Between the two flat plates of a turntable platform, 40 apart, stand eight steel roller blocks. They point at the turntable's centre, 36° apart. Each is 60 wide, starts at radius 512 and runs 49 outward. Please close the seven gaps between them along the inner edge, so that plates and blocks form a box section.

The plates' inner edge is at radius 480. In the front gap it is a straight line, 498 from the centre and square to the gap's middle. Nothing may stand past it.

Each roller brings about 7.2 kN into the platform as shear. The platform works in slush and de-icing fluid. One piece must fit all seven gaps, which makes 280 a year.

Flat bar of 40 × 10 in S355 already has the height of the gap, so each piece needs only two saw cuts and the weld bevels described below. Less the bevels, its shear stress is 7,200 / (40 × 10 − 6 × 6) = 20 MPa, so 10 mm is ample. The pieces are welded in bare; the whole platform is then hot-dip galvanised against slush and de-icing fluid.

The piece is straight, not rolled to the ring's curve. The front gap has a straight edge anyway, and one straight piece then suits every gap. Its inner face lies 500 from the centre, 2 behind that edge.

That step is too narrow for a weld on square edges. Even a fillet weld with a throat of only 3 has legs of 3 × 1.41 = 4.2, and would stand 2.2 past the front edge. So both long edges of its inner face have a bevel of 6 × 45°, which the weld fills without passing the plates' edge.

The blocks' sides lean 18° to the middle of the gap, half their 36° spacing. The ends are mitred to match and butt flat against the blocks. That makes the piece 262 long on the inside and 268 on the outside. It meets the blocks just behind their inner faces, so the box runs on from web to block.

The part in build123d (millimetres):

```python
"""Inner web. The origin is the middle of the piece, 505 from the turntable's centre; +y points outward."""

from functools import cache
from math import cos, radians, sin
from build123d import *

WEB = 10
PLATFORM_GAP = 40
CARRY_STEP = 36
BLOCK_W = 60
INNER_WEB_R = 505
WELD_BEVEL = 6  # holds the weld behind the plates' front edge


def outline(*points):
    """A flat face through (x, y) points; a third number rounds that corner."""
    with BuildSketch() as sketch:
        area = sum(a[0] * b[1] - b[0] * a[1] for a, b in zip(points, points[1:] + points[:1]))
        Polygon(*[p[:2] for p in (points if area > 0 else points[::-1])], align=None)
        for x, y, r in (p for p in points if len(p) > 2):
            fillet(sketch.vertices().sort_by_distance((x, y, 0))[0], r)
    return sketch.sketch


def whole(*half):
    """A symmetric outline from its right half."""
    return outline(*half, *[(-p[0], *p[1:]) for p in half[::-1]])


def inner_web_half(y):
    """From the middle of an inner web to a roller block, y further out than the web's centre line."""
    return ((INNER_WEB_R + y) * sin(radians(CARRY_STEP / 2)) - BLOCK_W / 2) / cos(radians(CARRY_STEP / 2))


@cache
def make_inner_web():  # closes the platform's box section between two roller blocks
    with BuildPart() as web:
        extrude(whole(*[(inner_web_half(y), y) for y in (-WEB / 2, WEB / 2)]), amount=PLATFORM_GAP / 2, both=True)
        chamfer(web.faces().sort_by(Axis.Y)[0].edges().filter_by(Axis.X), WELD_BEVEL)  # the inner face's long edges
    return web.part


result = make_inner_web()
```
